- Closes the hollow door of a vacuum oven at top and bottom, and ties its front to its rear liner.
- Datum: middle of the door's end face.
- Door skin: 1.2 mm steel, 582.6 mm between its sides. Rear lips leave 549 mm between them; their rear faces lie 28.6 mm behind the front sheet's inner face.
- Liner: lies flat on the lips and on this part. Four 3.5 mm tapping screws enter 11 mm from the end face, 86 and 258 mm to each side of the middle.
- Hinge: 274 mm to the right, midway in the 28.6 mm, a 10 mm bush passes the end face. A steel block of 44 x 22 x 5 mm inside holds it.
- A stiffener on the liner begins at least 19 mm from the end face.
- Hinge loads: 140 N of door weight at the bottom, about 75 N sideways at each end.
- Wiped with ethanol. 3,000 a year.

One channel serves both ends of the door. Turned over about its length, its front and rear flanges change places while the hinge hole stays on the right. Both flanges therefore carry the four 2.7 mm pilot holes; those at the front stay hidden behind the skin.

It is laser cut from 1.2 mm DC01, bent twice, spot welded to the skin and powder coated with it.

The channel is 28.6 mm wide, so its rear flange lies flush with the skin's lips and the liner rests flat on both. The flanges are 548 mm long and stop 0.5 mm short of the lips. The web runs on to the skin's sides, narrowed to 23.8 mm so that it passes inside the lips.

Flanges of 18 mm leave 7 mm of metal beyond the screws' centres, and at least 1 mm to the stiffener.

The hinge hole is 10.5 mm, clear of the bush: the welded block takes the sideways load, not the edge of thin sheet.

The part in OpenSCAD (millimetres):

```openscad
// Door end. A channel that closes the door at its top or bottom.
// Drawn as the top one; the origin is the middle of the door, 258 mm below the middle of the end face.

$fn = 96;

HEIGHT = 516;
DOOR_W = 585;
TOP = HEIGHT / 2;
RIGHT = DOOR_W / 2;
SHEET = 1.2;
FLANGE = 18;
PILOT = 2.7;
EDGE = 11;
DOOR_FRONT = -68;
DOOR_BACK = -37;
DOOR_LIP = DOOR_BACK - SHEET;
LINER_SCREWS = [for (x = [-258, -86, 86, 258]) [x, TOP - EDGE]];
AXIS_X = 274;
AXIS_Y = (DOOR_FRONT + DOOR_BACK) / 2;
BUSH_D = 10;
eps = 0.01;

x = RIGHT - FLANGE - 0.5;
y = DOOR_LIP - AXIS_Y;

// Upright profile with its two top corners rounded.
module arch(half_width, bottom, top, r) {
    hull() {
        for (side = [-1, 1])
            translate([side * (half_width - r), top - r])
                circle(r);
        translate([-half_width, bottom])
            square([2 * half_width, 1]);
    }
}

// Sheet bent square, with an inside bend radius of one sheet thickness.
module folded() {
    rotate([90, 0, 90])
        linear_extrude(2 * x, center = true)
            difference() {
                arch(y, TOP - FLANGE, TOP, 2 * SHEET);
                arch(y - SHEET, TOP - FLANGE - eps, TOP - SHEET, SHEET);
            }
}

module channel() {
    difference() {
        union() {
            folded();
            translate([0, 0, TOP - SHEET / 2])
                cube([DOOR_W - 2 * SHEET, 2 * y - 4 * SHEET, SHEET], center = true);
        }
        for (p = LINER_SCREWS)
            translate([p[0], 0, p[1]])
                rotate([90, 0, 0])
                    cylinder(d = PILOT, h = 2 * (y + eps), center = true);
        translate([AXIS_X, 0, TOP])
            cylinder(d = BUSH_D + 0.5, h = 10, center = true);
    }
}

channel();
```
